A cargo drone's outer-rotor motor needs a shaft to hold its bell to two bearings. Datum: the lower face of the lower bearing, z toward the propeller.

1. Bearings: 17 × 35 × 10 mm, at z = 0 to 10 and 32 to 42, with a spacer between their inner rings.
2. The aluminium bell, bored to 17.00 mm with a 0.4 mm chamfer at the top of the bore, sits on the upper inner ring from z = 42 to 53. It must not shift on the shaft.
3. The propeller hub lies on the bell, with a recess 24.1 mm across and 3.5 mm deep for the shaft.
4. Below the lower bearing, a 3 mm washer with a 6.6 mm hole must clamp the whole stack.
5. Thrust is up to 550 N, in either direction, at up to 2,300 rpm. Torque goes from bell to hub directly.
6. Rain reaches it; 600 a year.

Since torque bypasses it, the shaft is really a clamp bolt that also centres the bell. 420 stainless resists the rain and grinds well. The blank is turned and tapped, then the seats are ground.

There are two diameters. The bearing length is 17.006 mm, a light fit for the inner rings. The top 10.5 mm are 17.04 mm, a 0.04 mm press in the bell. The step between them lets the bearing length pass the bell's bore with little force.

A head 24 mm across and 3 mm high bears on the bell and fits the hub's recess. The grinding wheel may leave a radius of up to 0.3 mm under it, which the bell's chamfer clears. The lower end stops at z = 0.4, so the washer meets the bearing's ring and not the shaft. An M6 thread 15 mm deep takes the clamping screw. Thrust away from the motor adds at most 550 N / 20.1 mm² = 27 MPa in that screw.

The part in OpenSCAD (millimetres):

```openscad
// Motor shaft. The datum, the lower face of the lower bearing, is at z = 46 here.

$fn = 96;
eps = 0.01;

PITCH = 1;                                              // M6
CORE = 5;
BEARING_6003 = [17, 35, 10];                            // bore, outside, width
BASE_TOP = 88;
BELL_TOP = 99;
SHAFT_HEAD = [24, 3];                                   // diameter, height
SHAFT_END = 46.4;

SHAFT_R = BEARING_6003[0] / 2;
SHAFT_PROFILE = [
    [SHAFT_R - 0.5, SHAFT_END],
    [SHAFT_R + 0.003, SHAFT_END + 0.8],
    [SHAFT_R + 0.003, BASE_TOP],
    [SHAFT_R + 0.02, BASE_TOP + 0.5],
    [SHAFT_R + 0.02, BELL_TOP],
    [SHAFT_HEAD[0] / 2, BELL_TOP],
    [SHAFT_HEAD[0] / 2, BELL_TOP + SHAFT_HEAD[1] - 0.5],
    [SHAFT_HEAD[0] / 2 - 0.5, BELL_TOP + SHAFT_HEAD[1]]
];
SHAFT_THREAD = 15;

// A hole up from z = 0, open at the bottom.
module drill(d, depth) {
    translate([0, 0, -eps])
        cylinder(d = d, h = depth + eps);
}

// A blind thread, with its tap drill three pitches deeper.
module tap(size, depth) {
    drill(size, depth);
    drill(CORE, depth + 3 * PITCH);
}

module shaft() {
    difference() {
        rotate_extrude()
            polygon(concat([[0, SHAFT_END]], SHAFT_PROFILE, [[0, BELL_TOP + SHAFT_HEAD[1]]]));
        translate([0, 0, SHAFT_END])
            tap(6, SHAFT_THREAD);
    }
}

shaft();
```
